This part insulates the rear half of a stepper motor's eight poles, carries their coils and presents the wire ends to a circuit board. Datum: motor axis and the poles' rear end face, z rearward; angles are seen from the rear, from a pole's centre line.

Poles stand every 45°, 3.4 mm wide and 8.0 mm long, between shoe backs 11.4 mm from the axis and a Ø32.6 yoke bore. A second insulator covers the front half. Each coil builds up 1.9 mm of 0.3 mm wire, wound by needle through 1 mm slot openings.

Each pole has two terminal pins, Ø0.5 × 3.3, 11.3 mm out and 3.185 mm either side of its centre line, ending at z = 4.0. The board's near face is at z = 2.9. It has 1.6 mm wide notches outside radius 15.1, their inner corners rounded to 0.5 mm, at −22.5°, 67.5° and 157.5°.

Compound at 150 °C later surrounds everything. We need 200,000 a year.

The part has to stay stiff at 150 °C and fill thin walls, so I injection mould it in PBT-GF30, round the sixteen pins.

Saddles are 0.8 mm thick, as are the slot liners beside the poles and along the yoke. The liners reach 3.8 mm down, so two insulators leave 0.4 mm between them and both seat even on a short stack. They have 0.5° of draft. Saddle corners are rounded to 0.8 mm for the wire.

Saddle and coil together reach z = 2.7. The outer wall rises to 2.9 and carries the board 0.2 mm clear of the copper. The cheeks behind the pole shoes stop at 1.7, which leaves 1.2 mm under the board for the wire wraps. Each pin stands in a Ø1.5 post, 1.0 mm deep.

Three pegs, 1.4 mm wide, enter the board's notches. They end at z = 4.4, above the pins at 4.0, so they guide the board before the pins meet their holes. Their uneven spacing sets the board's angle, but a board turned over would still fit, so its faces need marking. The pegs' upright inner edges have a 0.2 mm chamfer over their full height, which clears the notches' rounded corners by 0.09 mm. Sharp edges would clear them by only 0.02 mm, and ordinary tolerances would jam the board.

The part in build123d (millimetres):

```python
"""Rear bobbin. Its cheeks carry a post for each pin, and are lower, to leave room under the board for the wraps."""

import math
from build123d import *

SHEET = 0.5
STACK_D = 35.6
POLE_SHEETS = 16
POLE_L = POLE_SHEETS * SHEET
BORE_D, YOKE_D = 20.0, 32.6
POLES, POLE_W, PUNCH_R = 8, 3.4, 0.3  # a pole carries the flux of magnet and coil together
SLOT_ANGLE = 180 / POLES
POLE_TEETH, POLE_TOOTH_PITCH, POLE_TOOTH_ANGLE = 6, 7.2, 3.0  # degrees; the rotor's pitch, so that all six pull at once
SHOE_ANGLE = ((POLE_TEETH - 1) * POLE_TOOTH_PITCH + POLE_TOOTH_ANGLE) / 2
SHOE_TIP_R, SHOE_BACK = 11.2, 11.4
KEYWAY_W = 1.8
KEY_ANGLES = (SLOT_ANGLE, SLOT_ANGLE + 180)
POLE_PLAY = 0.1
WALL_PLAY = 0.15
LINER_T, LINER_GAP, MOULD_DRAFT = 0.8, 0.4, 0.5  # the gap lets both bobbins seat on a short stack
GUARD_R, CHEEK_X = 11.4, 12.0  # the wire comes in between the cheek and the winding
WALL_R1 = YOKE_D / 2 - WALL_PLAY
WALL_R0 = WALL_R1 - LINER_T
WIRE_D, WIRE_PITCH = 0.3, 0.31  # 0.28 copper under its enamel
COIL_BUILD = 1.9
COIL_X0 = CHEEK_X + WIRE_D
CORE_W = POLE_W + 2 * (POLE_PLAY + LINER_T)
WALL_H = LINER_T + COIL_BUILD
FIRST_R = LINER_T + 0.18  # bends of the first layer
START_Y = CORE_W / 2 - LINER_T + FIRST_R
PIN_D, PIN_L, PIN_DEEP, PIN_POINT = 0.5, 3.3, 1.0, 0.15
POST_D, POST_H = 1.5, 1.7
TIE_R = PIN_D / 2 + WIRE_PITCH / 2
PIN_X, PIN_Y = 11.3, START_Y + TIE_R
PINS = ((PIN_X, PIN_Y), (PIN_X, -PIN_Y))  # start, end
BOARD_GAP = 0.2  # keeps the coils off its tracks
PEG_W, PEG_L, PEG_POINT = 1.4, 1.5, 0.2  # the pegs take the board before the pins do
PEG_EDGE = 0.2  # keeps the pegs off the rounded corners of the board's notches
PEG_ANGLES = (SLOT_ANGLE, 180 + SLOT_ANGLE, -3 * SLOT_ANGLE)
EDGE = 0.3
LOW = (Align.CENTER, Align.CENTER, Align.MIN)


def polar(r, angle):
    return r * math.cos(math.radians(angle)), r * math.sin(math.radians(angle))


def mirrored(points):
    """A closed outline from its half above the x axis."""
    return [(x, -y) for x, y in reversed(points) if y] + list(points)


def at_radius(vertices, r):
    return [v for v in vertices if abs(math.hypot(v.X, v.Y) - r) < 0.01]


def pole_outline(grow=0.0):
    """One pole along +x, from inside the bore out into the yoke."""
    tip_x, tip_y = polar(SHOE_TIP_R + grow, SHOE_ANGLE)
    return mirrored([(STACK_D / 2 - 1, POLE_W / 2 + grow), (SHOE_BACK + grow, POLE_W / 2 + grow), (tip_x, tip_y), polar(BORE_D / 4, SHOE_ANGLE)])


def guard_outline(lean=0.0):
    """The cheek behind a pole shoe; its ends leave the slot's opening free for the winding needle."""
    tip_x, tip_y = polar(SHOE_TIP_R + POLE_PLAY, SHOE_ANGLE)
    slope = math.tan(math.radians(SLOT_ANGLE))
    return mirrored([(x, tip_y - 1.1 * lean + (x - tip_x) * slope) for x in (CHEEK_X - lean, BORE_D / 4)])


def liner_section(depth):
    """The liner of the first slot, so far below the end of the poles."""
    lean = depth * math.tan(math.radians(MOULD_DRAFT))
    with BuildSketch(Plane.XY.offset(-depth)) as liners:
        Circle(WALL_R1 - lean)
        Circle(WALL_R0 + lean, mode=Mode.SUBTRACT)
        with PolarLocations(0, POLES):
            Polygon(*guard_outline(lean), align=None)
        with PolarLocations((CHEEK_X + WALL_R0) / 2, POLES):
            Rectangle(WALL_R0 - CHEEK_X + LINER_T, CORE_W - 2 * lean)
        with PolarLocations(0, POLES):
            Polygon(*pole_outline(POLE_PLAY + lean), align=None, mode=Mode.SUBTRACT)
        Circle(SHOE_TIP_R + POLE_PLAY + WALL_PLAY + lean, mode=Mode.SUBTRACT)
        neck = math.hypot(SHOE_BACK + POLE_PLAY + lean, POLE_W / 2 + POLE_PLAY + lean)
        fillet(at_radius(liners.vertices(), WALL_R1 - lean) + at_radius(liners.vertices(), neck), PUNCH_R)
    return liners.sketch.faces().sort_by_distance((*polar(WALL_R0, SLOT_ANGLE), -depth))[0]


def wall_pieces(angles, width, z, inner=WALL_R0, outer=WALL_R1):
    """Short lengths of a ring: the pegs, and two keyways that only the front insulator needs."""
    with BuildSketch(Plane.XY.offset(z)) as pieces:
        with Locations(*[Rot(Z=a) for a in angles]):
            Rectangle(STACK_D / 2, width, align=(Align.MIN, Align.CENTER))
        Circle(outer, mode=Mode.INTERSECT)
        Circle(inner, mode=Mode.SUBTRACT)
    return pieces.sketch


def bobbin(wall_h, cheek_h):
    """z = 0 lies on the end of the poles; the slot liners end just short of the middle of the stack."""
    with BuildPart() as liner:
        loft([liner_section(0), liner_section((POLE_L - LINER_GAP) / 2)], ruled=True)
    with BuildPart() as saddle:
        with BuildSketch(Plane.YZ.offset(CHEEK_X)):
            RectangleRounded(CORE_W, 3 * LINER_T, LINER_T, align=(Align.CENTER, Align.MAX))
        extrude(amount=WALL_R0 - CHEEK_X + LINER_T / 2)
        split(bisect_by=Plane.XY.offset(-LINER_T))
    with BuildPart() as body:
        with BuildSketch():  # outer wall, and a stop for the winding on each pole
            Circle(WALL_R1)
            Circle(WALL_R0, mode=Mode.SUBTRACT)
            with PolarLocations(COIL_X0, POLES):
                Rectangle(COIL_X0 - BORE_D / 2, POLE_W, align=(Align.MAX, Align.CENTER))
            Circle(GUARD_R, mode=Mode.SUBTRACT)
        extrude(amount=wall_h)
        with BuildSketch():  # cheeks
            with PolarLocations(0, POLES):
                Polygon(*guard_outline(), align=None)
            Circle(GUARD_R, mode=Mode.SUBTRACT)
        extrude(amount=cheek_h)
        extrude(wall_pieces(KEY_ANGLES, KEYWAY_W, 0, WALL_R0 - EDGE, WALL_R1 + EDGE), wall_h, mode=Mode.SUBTRACT)
        with Locations((0, 0, LINER_T)), PolarLocations(0, POLES):
            add(saddle.part)
        with PolarLocations(0, POLES):
            add(liner.part)
    return body.part


def board_pegs():
    """As they stand on the rear bobbin, which is fitted turned over."""
    with BuildPart() as pegs:
        extrude(wall_pieces([-a for a in PEG_ANGLES], PEG_W, WALL_H + BOARD_GAP), PEG_L)
        chamfer([e for e in pegs.edges().filter_by(Axis.Z) if at_radius(e.vertices(), WALL_R0)], PEG_EDGE)  # upright inner edges
        chamfer(pegs.edges().group_by(Axis.Z)[-1], PEG_POINT)
    return pegs.part


def make_terminal_pin():
    with BuildPart() as pin:
        Cylinder(PIN_D / 2, PIN_L, align=LOW)
        chamfer(pin.edges().filter_by(GeomType.CIRCLE), PIN_POINT)
    return pin.part


with BuildPart() as rear:
    add(bobbin(WALL_H + BOARD_GAP, POST_H))
    add(board_pegs())
    with PolarLocations(0, POLES), Locations(*PINS):
        Cylinder(POST_D / 2, POST_H, align=LOW)
    with Locations((0, 0, POST_H - PIN_DEEP)), PolarLocations(0, POLES), Locations(*PINS):
        add(make_terminal_pin(), mode=Mode.SUBTRACT)

result = rear.part
```
